A pool robot sucks dirt up through its floor. When the pump stops, a door must fall over each inlet and keep the dirt in.

Datum: hinge axis along y, z up, x away from the inlet.
- Inlet: a raised rim with its top at z -1, outside x -29 to -3 and y ±61, opening 22 x 118.
- Hinge: open-topped forks from y ±61.4 to ±65.4, slots 4.4 wide, closed from above at z 2.3. Screw posts begin at y ±67.
- Tray floor at z -9.5, free beyond the rim.
- The flow opens the door; it must stop at 70°, so that it always falls back.
- No spring: it closes by its own weight under water.
- Suction: 0.02 bar at most. Sand, leaves, chlorine.
- Make 120,000 a year.

A door that shuts by weight has to sink. Plain polypropylene floats, so I mould it with 30% glass, which brings it above the density of water. The surplus is only about a gram, so closing through fine sand needs a test in the tank.

The plate is 30.5 x 122 mm and 2 mm thick, and passes the rim's far edge by 1.5 mm. Ribs 1 mm high on top keep it flat; at full suction it sees about 7 N. The hinge pins are part of it, 4 mm thick and reaching to y ±66. That fills the forks and stays 1 mm off the screw posts.

Two tails, each 8 mm wide, reach out beyond the hinge and do the stopping. They are cranked up by 25°, so that at 70° of opening their tips meet the tray floor at 45°. There they are far from standing upright on it, and cannot jam over centre.

CAD program (build123d, mm):

```python
"""Inlet door. Its hinge is the y axis, and it lies shut toward -x. The glass in its plastic makes it sink."""

import math
from build123d import *

WALL = 2.5
DRAFT = 1  # degrees
DOOR_OPEN = 70
FLOOR_Z = 13
INLET_X, INLET_Y, INLET_Z, DOOR_X, DOOR_PIN = (86, 112), (-30, 92), 24, 115, 4
DOOR_TAIL_W, DOOR_TAIL_ANGLE = 8, 45  # the tails meet the floor at this angle, far from their dead centre


def side(x=0, y=0, z=0):
    """A plane that looks along -y, with x to the right and z up."""
    return Plane((x, y, z), x_dir=(1, 0, 0), z_dir=(0, -1, 0))


def level(x=0, y=0, z=0):
    return Plane((x, y, z))


def polar(r, degrees):
    return r * math.cos(math.radians(degrees)), r * math.sin(math.radians(degrees))


def slope(degrees):
    return math.tan(math.radians(degrees))


def figure(steps, on=Plane.XZ):
    """A closed sketch. A point draws a line, a list of two points an arc through them, a longer list a spline."""
    at = lambda p: on.from_local_coords((*p, 0))
    first = here = at(steps[0])
    edges = []
    for step in steps[1:]:
        points = [here, *map(at, step)] if isinstance(step, list) else [here, at(step)]
        edges.append(Edge.make_line(*points) if len(points) == 2 else Edge.make_three_point_arc(*points) if len(points) == 3 else Edge.make_spline(points))
        here = points[-1]
    if (here - first).length > 1e-6:
        edges.append(Edge.make_line(here, first))
    return Face(Wire(edges))


def rounded(w, l, r, on):
    """A rectangle with round corners."""
    x, y, k = w / 2, l / 2, r * (1 - math.sqrt(0.5))
    if r <= 0:
        return figure([(x, y), (-x, y), (-x, -y), (x, -y)], on)
    return figure([(x, y - r), [(x - k, y - k), (x - r, y)], (r - x, y), [(k - x, y - k), (-x, y - r)], (-x, r - y), [(k - x, k - y), (r - x, -y)], (x - r, -y), [(x - k, k - y), (x, r - y)]], on)


def prism(face, way):
    return Solid.extrude(face, Vector(way))


def blend(*faces, ruled=True):
    return Solid.make_loft([f.outer_wire() for f in faces], ruled)


def block(on, w, l, h, r=0.0, draft=DRAFT):
    """A drafted block that stands on a plane, or hangs under it if h is negative."""
    less = abs(h) * slope(draft)
    with BuildPart() as part:
        extrude(rounded(w, l, r, on), abs(h), dir=on.z_dir * math.copysign(1, h), taper=draft) if r > max(less, 0) + 0.2 else add(blend(rounded(w, l, 0, on), rounded(w - 2 * less, l - 2 * less, 0, on.offset(h))))
    return part.part.solid()


def post(on, d, h, draft=0.0):
    """A round post that stands on a plane, or hangs under it if h is negative; a negative draft widens it away from the plane."""
    on = on if h > 0 else on.reverse()
    return Solid.make_cone(d / 2, d / 2 - abs(h) * slope(draft), abs(h), on) if draft else Solid.make_cylinder(d / 2, abs(h), on)


DOOR_Z = INLET_Z + 1
DOOR_TAIL_TIP = polar((DOOR_Z - FLOOR_Z - WALL) / math.sin(math.radians(DOOR_TAIL_ANGLE)), DOOR_OPEN - DOOR_TAIL_ANGLE)
DOOR_TAIL_YS = [way * (INLET_Y[1] - INLET_Y[0]) / 3 for way in (-1, 1)]

reach, length = DOOR_X - INLET_X[0] + 1.5, INLET_Y[1] - INLET_Y[0]
tail = [(0, -1.2), DOOR_TAIL_TIP, (DOOR_TAIL_TIP[0] - 1, DOOR_TAIL_TIP[1] + 1.9), (0, 1.3)]
with BuildPart() as door:
    with Locations((-reach / 2, 0, 0)):
        Box(reach, length, 2)
    add(post(side(y=length / 2 + 5), DOOR_PIN, length + 10))
    add([prism(figure(tail, side(y=y - DOOR_TAIL_W / 2)), (0, DOOR_TAIL_W, 0)) for y in DOOR_TAIL_YS])  # these meet the floor when it is open
    add([block(level(x, 0, 1), 1.2, length, 1, draft=0) for x in (0.6 - reach, -reach / 2)])
    add([block(level(-reach / 2, k * (length - 1.2) / 4, 1), reach, 1.2, 1, draft=0) for k in range(-2, 3)])

result = door.part
```
